When our tabletop robot runs into something it tips forward about its wheels. Beside the left wheel it needs a foot that meets the table after 7 to 8° and stops the fall.

Datum: table under the axle's middle; x left, y back, z up. The axle is at z 54 and the tyre, 54 mm in radius, begins at x 79. The skid should not reach further forward than the tyre. It mounts on the underside of the floor plate, z 26.7, at two M3 threads at (64.5, ±6). The body's round pod, 36 mm in radius about the axle, lies between and ends at x 77.5. It has an opening for the mount, 8 wide and 20 long along y, centred on the screws.

In normal driving nothing may touch the table. Take the whole robot, 30 N, on this one skid. It slides on table tops and must not scratch them. 40 a year.

The part has to reach up through the pod and out beside the tyre. Printed in PA12 powder, it is one piece: a post, a short arm and a blade. Nylon is also kind to table tops.

The blade is 6 mm thick, from x 72 to 78, so it stays 1 mm off the tyre. Its nose is at y −43, about 5 mm above the table, rounded by 2.5 mm; that meets the table just under 8°. Its top follows the pod with 0.8 mm to spare.

With 30 N at the nose the blade is bent most beside the arm, at roughly 6 MPa. It is built with its side view in the layers, so this bending does not pull them apart.

The post, 7 × 19 mm, has 0.5 mm of play in its opening. The screw heads are sunk from below, out of reach of the table.

CAD program (OpenSCAD, mm):

```openscad
// Left skid.

$fn = 96;
eps = 0.01;

AXLE_Z = 54;  // also the tyre's radius
M3_CLEAR = 3.4;
M3_HEAD = 6.4;
FLOOR_Z = 26.7;
SKID_X = [72, 78];
SKID_OUTLINE = [[10.5, 9], [10.5, 21], [-15, 21], [-43, 9.5], [-43, 5], [-10, 6]];
SKID_NOSE = 2.5;
SKID_TOP = 17.2;
SKID_SCREWS = [[64.5, -6], [64.5, 6]];
SKID_POST = 7;
SKID_SEAT = 14.2;
RIM_X = 79;

// A clearance hole over the head's face at z = 0, and a counterbore under it.
module screw_hole(d, head, above, below) {
    cylinder(d = d, h = above);
    translate([0, 0, -below]) cylinder(d = head, h = below + eps);
}

// The side profile, with only the two corners of the nose rounded.
module blade_outline() {
    hull() {
        polygon([for (i = [0, 1, 2, 5]) SKID_OUTLINE[i]]);
        offset(r = SKID_NOSE) offset(delta = -SKID_NOSE) polygon(SKID_OUTLINE);
    }
}

module blade() {
    difference() {
        translate([SKID_X[0], 0, 0])
            rotate([90, 0, 90])
                linear_extrude(SKID_X[1] - SKID_X[0]) blade_outline();
        translate([0, 0, AXLE_Z])
            rotate([0, 90, 0])
                cylinder(r = AXLE_Z - SKID_TOP, h = RIM_X, $fn = 360);
    }
}

module skid_post(z0) {
    translate([0, 0, z0])
        linear_extrude(FLOOR_Z - z0)
            hull()
                for (p = SKID_SCREWS) translate(p) circle(d = SKID_POST);
}

// Reaches through the pod to the floor plate, and lies in the tyre's shadow;
// it keeps the robot from falling on its face.
module left_skid() {
    inner = SKID_SCREWS[0][0] - SKID_POST / 2 - 1;
    half = SKID_OUTLINE[0][0];
    heel = SKID_OUTLINE[0][1];

    difference() {
        union() {
            blade();
            rotate([90, 0, 0])
                linear_extrude(2 * half, center = true)
                    polygon([
                        [inner, SKID_TOP], [inner, SKID_SEAT - 1],
                        [SKID_X[0], heel], [SKID_X[0], SKID_TOP]
                    ]);
            skid_post(SKID_TOP - eps);
        }
        for (p = SKID_SCREWS)
            translate([p[0], p[1], SKID_SEAT])
                screw_hole(M3_CLEAR, M3_HEAD, FLOOR_Z - SKID_SEAT + eps, 10);
    }
}

left_skid();
```
